We need the rear post that carries one side of a boom pivot on a wheeled carriage. Take the top of the frame rail, at the post's foot, as zero. The rail is 25.4 mm wide and the post stands in line with it, leaning 4° forward.

The pivot is 516 mm up. A 10 mm pivot plate is welded to the post's side face; depending on the side of the machine, its lower edge is 366 or 396 mm up. Keep the post below 450 mm, where the pivot's bush and gear begin.

Two storage racks bolt to one side face with M8 bolts, 177 and 342 mm along the post. Only one post of each pair carries racks, but one part must serve both sides.

Expect 2 kN along the post, and a 500 N sideways knock at its top. It lives outdoors on building sites. We need 1,200 a year.

The post is S355 rectangular tube, 50.8 x 25.4 mm with a 3 mm wall. The narrow side matches the rail, so the pivot plate and racks lie flat against it. The tube is sawn to 430 mm and its foot is mitred by 4°, so it stands flat on the rail for welding. Its top reaches 429 mm, which gives the two pivot plates up to 33 and 63 mm of overlap.

The 2 kN along the tube is only 5 MPa. The sideways knock governs: 500 N x 429 mm on a section modulus of 3,170 mm³, corner radii included, is 68 MPa at the foot.

An M8 bolt tightened across a hollow tube would crush it. Each rack hole is therefore 9 mm in the rack's wall and 12.2 mm in the opposite wall. A 12 mm spacer sleeve enters there and takes the clamping force. The post is powder coated with the frame.

The post's top is open and its foot is welded shut. Without a drain, rain stands in it up to the lower rack holes, about 170 mm deep, where it rusts the bare inside and can freeze. An 8 mm hole in the middle of the rear narrow wall, centred 10 mm above the foot, lets it out. The sideways knock hardly stresses the middle of that wall, so the 68 MPa stands. The hole has to clear the foot weld, so up to 6 mm of water stays below it until it dries. That little can freeze without harm, but the bare steel under it can still rust slowly.

The model, in FreeCAD:

```python
"""Upright."""

import math

import FreeCAD as App
import Part
from FreeCAD import Vector

BAR_W = 25.4
BAR_H = 50.8
LEG_WALL = 3
UPRIGHT_L, UPRIGHT_LEAN = 430, 4
SPACER_D = 12
UPPER_RACK = 342
LOWER_RACK = 177
DRAIN_D, DRAIN_UP = 8, 10  # hole, and its centre above the foot

RACKS = (UPPER_RACK, LOWER_RACK)
length = UPRIGHT_L
wall = LEG_WALL
lean = UPRIGHT_LEAN


def vertical_edges(shape):
    return [e for e in shape.Edges if abs(e.tangentAt(e.FirstParameter).z) > 0.9999]


# Side profile with the foot cut at the lean angle
foot = BAR_H / 2 * math.tan(math.radians(lean))
profile = Part.makePolygon([
    Vector(-BAR_H / 2, -BAR_W / 2, -foot),
    Vector(BAR_H / 2, -BAR_W / 2, foot),
    Vector(BAR_H / 2, -BAR_W / 2, length),
    Vector(-BAR_H / 2, -BAR_W / 2, length),
    Vector(-BAR_H / 2, -BAR_W / 2, -foot),
])
bar = Part.Face(profile).extrude(Vector(0, BAR_W, 0))
bar = bar.makeFillet(wall + 1, vertical_edges(bar))

bore = Part.makeBox(
    BAR_H - 2 * wall,
    BAR_W - 2 * wall,
    length + 2 * BAR_H,
    Vector(-BAR_H / 2 + wall, -BAR_W / 2 + wall, -BAR_H),
)
bore = bore.makeFillet(1, vertical_edges(bore))

result = bar.cut(bore)

# Bolt holes through both walls, spacer holes through the +Y wall only
for z in RACKS:
    bolt_hole = Part.makeCylinder(9 / 2, 2 * BAR_W, Vector(0, -BAR_W, z), Vector(0, 1, 0))
    spacer_hole = Part.makeCylinder(
        (SPACER_D + 0.2) / 2, BAR_W, Vector(0, 0, z), Vector(0, 1, 0)
    )
    result = result.cut(bolt_hole).cut(spacer_hole)

# Drain hole through the rear (-X) wall only, just clear of the foot weld
drain_hole = Part.makeCylinder(
    DRAIN_D / 2, BAR_H, Vector(0, 0, DRAIN_UP - foot), Vector(-1, 0, 0)
)

result = result.cut(drain_hole)
Part.show(result)
```
